- Covers the steel handle of a one-hand crimper. The same part must fit the left and right handles.
- Handle, measured from its tail end: a folded channel 11.6 mm wide with a straight back, open toward the fingers. It is 10.2 mm deep at the tail and 17.5 mm deep 93.5 mm further up.
- Both wall edges carry barbs 0.8 mm high and 4 mm long. Their steps face the head, 29 and 69 mm from the tail.
- A ratchet link swings out of the channel's open side, from the head end down to 25 mm from the tail. A ring on it reaches 3.5 mm from mid-plane and may float 0.4 mm.
- Squeezed with up to 300 N; must not work loose.
- Dry indoor use, oily hands; 100,000 a year, low cost.

I injection mould it in polypropylene, which is cheap, stands oil and flexes enough to pass over the barbs. The shape is symmetrical about its mid-plane, so one mould serves both handles.

The grip is pushed on from the tail. The barbs snap into two windows, each 4.6 × 12.2 mm, 0.3 mm clear all round. A long core drawn out of the mouth forms the inside, with 0.55° of draft. Such a bore cannot fit the channel everywhere, so narrow ribs do the holding: those at the sides pinch the channel by 0.04 mm each, and others bear on its back.

The finger side is slotted for the ratchet, from the mouth to about 20 mm from the tail. The slot is 8.2 mm wide at its closed end and widens toward the mouth, so the floating ring passes. The body is 16.6 mm thick, leaving side walls of 2.5 mm at the tail, with a 5 mm radius at the palm and a collar at the mouth.

The part in CadQuery (millimetres):

```python
"""Grip.

The origin is the inner corner of the mouth, with y along the core toward the head and x toward the palm.
TAIL, BACK, BARBS_Y and tang_edge are in the handle's own frame, where its tail end lies at y = -129;
GRIP_AT and GRIP_ANGLE place the grip in that frame."""

import cadquery as cq
from math import cos, radians, sin, tan

CHANNEL = 11.6
TAIL = -129
BACK = 26.3
GRIP_AT, GRIP_ANGLE, MOUTH_ANGLE = (6.1, -36.8), 3.8, 29.3
GRIP = [(-0.5, -3, 0), (0.6, -83, 100), (2.2, -96.4, 0), (16.6, -98.2, 0), (19, -92.5, 10), (19.4, -37.5, 150), (26.2, 10.9, 0)]
GRIP_T, PALM_R, FINGER_R, TIP_R, DRAFT = 16.6, 5, 2.6, 2.4, 1.5
COLLAR = [(0, 0, 27.7, 16.4), (1.5, -1.6, 29.5, 18.1), (4, -3.2, 29.3, 18.4), (6.7, -4.6, 26.8, 18.3), (7.8, -4.4, 24.5, 16.2)]
CORE, CORE_DRAFT = [(16, 2.55, 24.4), (-37, 3.17, 17.8), (-94.5, 3.83, 17.2)], 0.55  # y, inner and outer side
GRIP_SLOT, GRIP_SLOT_END = 8.2, -72  # the ratchet passes through it, and so does the ring on the ratchet when the tool is shut
RIB, RIB_PINCH, SIDE_RIB_X, SIDE_RIB_TOP, BACK_RIB_TOP = 1, 0.04, 11.2, -2, 10
BARB_L = 4
BARB_PLAY = 0.3
BARBS_Y = (-60, -100)


def turned(point, angle, about=(0, 0)):
    x, y, a = point[0] - about[0], point[1] - about[1], radians(angle)
    return about[0] + x * cos(a) - y * sin(a), about[1] + x * sin(a) + y * cos(a)


def tang_edge(y):
    return 8.8 + (16.1 - 8.8) * (y + 35.5) / (TAIL + 35.5), y


def outline(corners):
    wire = cq.Wire.makePolygon([cq.Vector(x, y) for x, y, _ in corners], close=True)
    for x, y, radius in corners:
        if radius:
            corner = [v for v in wire.Vertices() if (v.Center() - cq.Vector(x, y)).Length < 1e-4]
            wire = wire.fillet2D(radius, corner)
    return wire


def grip_section(inner, outer, thickness, inner_r, outer_r, draft=0):
    half = thickness / 2
    lean = half * tan(radians(draft))
    top = [(outer, 0, 0), (outer - lean, half, outer_r), (inner + lean, half, inner_r), (inner, 0, 0)]
    return outline((top if draft else top[1:3]) + [(x, -y, r) for x, y, r in top[2:0:-1]])


def grip_loft(sections, ruled=False):
    """Through sections given with their depths below the XZ plane."""
    wires = [wire.moved(cq.Location((0, 0, depth))) for depth, wire in sections]
    solid = cq.Solid.makeLoft(wires, ruled)
    return cq.Workplane(obj=solid.moved(cq.Location(cq.Plane.named("XZ"))))


def grip_skin():
    skin = cq.Workplane("XY").placeSketch(cq.Sketch().face(outline(GRIP))).extrude(GRIP_T / 2, taper=DRAFT)
    for palm, radius in ((True, PALM_R), (False, FINGER_R)):
        skin = (
            skin.faces(">Z")
            .edges()
            .filter(lambda e: abs(e.tangentAt(0.5).y) > 0.8)
            .filter(lambda e: (e.Center().x > SIDE_RIB_X) == palm)
            .fillet(radius)
        )
    skin = skin.faces("<Y").edges().filter(lambda e: e.Center().z > 0.1).fillet(TIP_R)
    skin = skin.mirror("XY", union=True)
    for rows in (COLLAR[:-1], COLLAR[-2:]):
        collar = grip_loft([(depth, grip_section(*sizes, FINGER_R, PALM_R, DRAFT)) for depth, *sizes in rows])
        skin = skin.union(collar.rotate((0, 0, 0), (0, 0, 1), MOUTH_ANGLE))
    return skin


def grip_core():
    """The room for the handle and the slot for the ratchet, less the ribs that hold the handle."""
    top, waist, end = (row[0] for row in CORE)
    spread = 2 * tan(radians(CORE_DRAFT))
    core = grip_loft(
        [(-y, grip_section(inner, outer, CHANNEL + spread * (y - end), 0.3, 2.5)) for y, inner, outer in CORE],
        ruled=True,
    )

    mouth_w = GRIP_SLOT + spread * (top - GRIP_SLOT_END)
    slot = outline([(GRIP_SLOT_END, -GRIP_SLOT / 2, 1), (top, -mouth_w / 2, 0), (top, mouth_w / 2, 0), (GRIP_SLOT_END, GRIP_SLOT / 2, 1)])
    core = core.union(cq.Workplane("YZ").placeSketch(cq.Sketch().face(slot)).extrude(5, both=True))

    root = RIB + spread * (SIDE_RIB_TOP - end)
    for way in (1, -1):  # side ribs, which pinch the channel
        rib = (
            cq.Workplane("XY", origin=(SIDE_RIB_X, 0, way * (CHANNEL / 2 - RIB_PINCH)))
            .polyline([(-root / 2, end), (root / 2, end), (RIB / 2, SIDE_RIB_TOP), (-RIB / 2, SIDE_RIB_TOP)])
            .close()
            .extrude(way * 2)
        )
        core = core.cut(rib)

    for start, stop in ((BACK_RIB_TOP, waist - 1), (waist, end)):  # ribs that bear on its back
        sections = []
        for y in (start, stop):
            x = (BACK - GRIP_AT[0]) / cos(radians(GRIP_ANGLE)) + y * tan(radians(GRIP_ANGLE))
            sections.append(cq.Sketch().rect(6, RIB + spread * (start - y)).moved(cq.Location((x + 6 / 2, 0, -y))))
        core = core.cut(cq.Workplane("XZ").placeSketch(*sections).loft())
    return core


def grip_window(barb_y):
    """Through the finger side, for a pair of the handle's barbs."""
    x, y = turned(tang_edge(barb_y), -GRIP_ANGLE, GRIP_AT)
    x, y = x - GRIP_AT[0], y - GRIP_AT[1]
    window = cq.Sketch().rect(BARB_L + 2 * BARB_PLAY, CHANNEL + 2 * BARB_PLAY).vertices().fillet(0.3)
    return cq.Workplane("YZ", origin=(x + 1, y - BARB_L / 2, 0)).placeSketch(window).extrude(-25)


result = grip_skin().cut(grip_core())
for barb_y in BARBS_Y:
    result = result.cut(grip_window(barb_y))
```
